A robot car for dry indoor floors and plywood ramps runs on four of these, 12,000 a year. Each must grip on a 15 degree slope, carry up to 8.5 N and stay on its rim when the car turns on the spot and drags it sideways. The finished wheel is 65 mm across and 26 mm wide; from its middle plane, the rim offers on each side a seat 49.2 mm in diameter between a ridge of 50.8 mm that ends at 9.5 mm and a lip of 51.6 mm that starts at 11.7 mm. It is fitted by hand without glue, and should add little weight.

Grip and a stretch fit both point to rubber, and I take natural rubber, moulded under pressure and cured. The tyre is a hollow casing 2.4 mm thick, about 15 g lighter than a solid one. It is open toward the rim, so it can be peeled off the core that forms the hollow.

The beads are 2.2 mm wide and fill the space between ridge and lip, which hold them against side drag. They are moulded 2% under the seat's size, 48.2 mm, and so grip it when stretched on.

The tread has 25 pitches round the wheel, with blocks 1 mm high. Two rows of slanted blocks form chevrons in the middle, and square blocks stand at the shoulders, where turning scrubs most. How far the casing flattens under 8.5 N is to be tested.

The model, in FreeCAD:

```python
"""Tyre."""

import FreeCAD as App
import Part
from FreeCAD import Vector

WHEEL_D, WHEEL_W = 65, 26
EDGE_R = 0.4
FACE_Z = WHEEL_W / 2
LIP_R = 25.8
LIP_Z = 11.7
BARREL_R = 24.6
SEAT_LEAN = 0.1  # of the rim's lip, which the bead's side follows
RIDGE_R = 25.4
BEAD_Z = 9.5
STRETCH = 0.02  # of the tyre's beads on the rim
CASING_T = 2.4  # the tyre is hollow
PITCHES, TREAD_H = 25, 1
BLOCK_W, BLOCK_SLANT, BLOCK_IN, BLOCK_OUT, BLOCK_R = 4.8, 3.2, 0.6, 6, 0.5
EDGE_BLOCK_W, EDGE_BLOCK_IN, CASING_R = 5.7, 7.3, 2
BAND_ANGLE = 40  # wide enough for one pitch

ORIGIN, AXIS_Z = Vector(0, 0, 0), Vector(0, 0, 1)


def polygon_face(points):
    return Part.Face(Part.makePolygon(points + points[:1]))


def mirrored_profile(points):
    """Face in the XZ plane from (r, z) points and their mirror image below z = 0."""
    outline = points + [(r, -z) for r, z in points[::-1]]
    return polygon_face([Vector(r, 0, z) for r, z in outline])


def round_rims(solid, min_r, radius):
    """Fillet the circular edges that lie outside min_r."""
    rims = [e for e in solid.Edges if isinstance(e.Curve, Part.Circle) and e.Curve.Radius > min_r]
    return solid.makeFillet(radius, rims)


top = WHEEL_D / 2
crown, bead = top - TREAD_H, BARREL_R * (1 - STRETCH)

# one pitch: two slanted blocks that form a chevron, and two shoulder blocks
blocks = []
for side in (1, -1):
    half, low, high = BLOCK_W / 2, side * BLOCK_IN, side * BLOCK_OUT
    edge_half, edge_low = EDGE_BLOCK_W / 2, side * EDGE_BLOCK_IN
    edge_high = side * (EDGE_BLOCK_IN + FACE_Z)
    for plan in (
        [(-half, high), (BLOCK_SLANT - half, low), (BLOCK_SLANT + half, low), (half, high)],
        [(-edge_half, edge_high), (-edge_half, edge_low), (edge_half, edge_low), (edge_half, edge_high)],
    ):
        face = polygon_face([Vector(top + TREAD_H, y, z) for y, z in plan])
        block = face.extrude(Vector(-4 * TREAD_H, 0, 0))
        corners = [e for e in block.Edges if e.BoundBox.XLength > TREAD_H]
        blocks.append(block.makeFillet(BLOCK_R, corners))

edge = [(top, FACE_Z - 0.1), (crown - 0.7, FACE_Z - 0.1), (crown - 1.4, FACE_Z - 1.5)]
band = mirrored_profile(edge).rotated(ORIGIN, AXIS_Z, -BAND_ANGLE / 2)
band = band.revolve(ORIGIN, AXIS_Z, BAND_ANGLE)
band = round_rims(band, top - 0.1, CASING_R - 0.5)
blocks = [block.common(band) for block in blocks]

# the beads lie between the rim's lips and ridges
wall = [
    (crown, FACE_Z),
    (LIP_R + 1.5, FACE_Z),
    (LIP_R + 0.25, FACE_Z - EDGE_R),
    (LIP_R + 0.05, LIP_Z + SEAT_LEAN),
    (bead, LIP_Z),
    (bead, BEAD_Z),
    (RIDGE_R + 0.1, BEAD_Z),
    (RIDGE_R + 1, FACE_Z - CASING_T),
    (crown - CASING_T, FACE_Z - CASING_T),
]
casing = mirrored_profile(wall).revolve(ORIGIN, AXIS_Z, 360)
casing = round_rims(casing, LIP_R + 2, CASING_R)

tread = [block.rotated(ORIGIN, AXIS_Z, i * 360 / PITCHES) for i in range(PITCHES) for block in blocks]
tyre = casing.multiFuse(tread).removeSplitter()

result = tyre
Part.show(result)
```
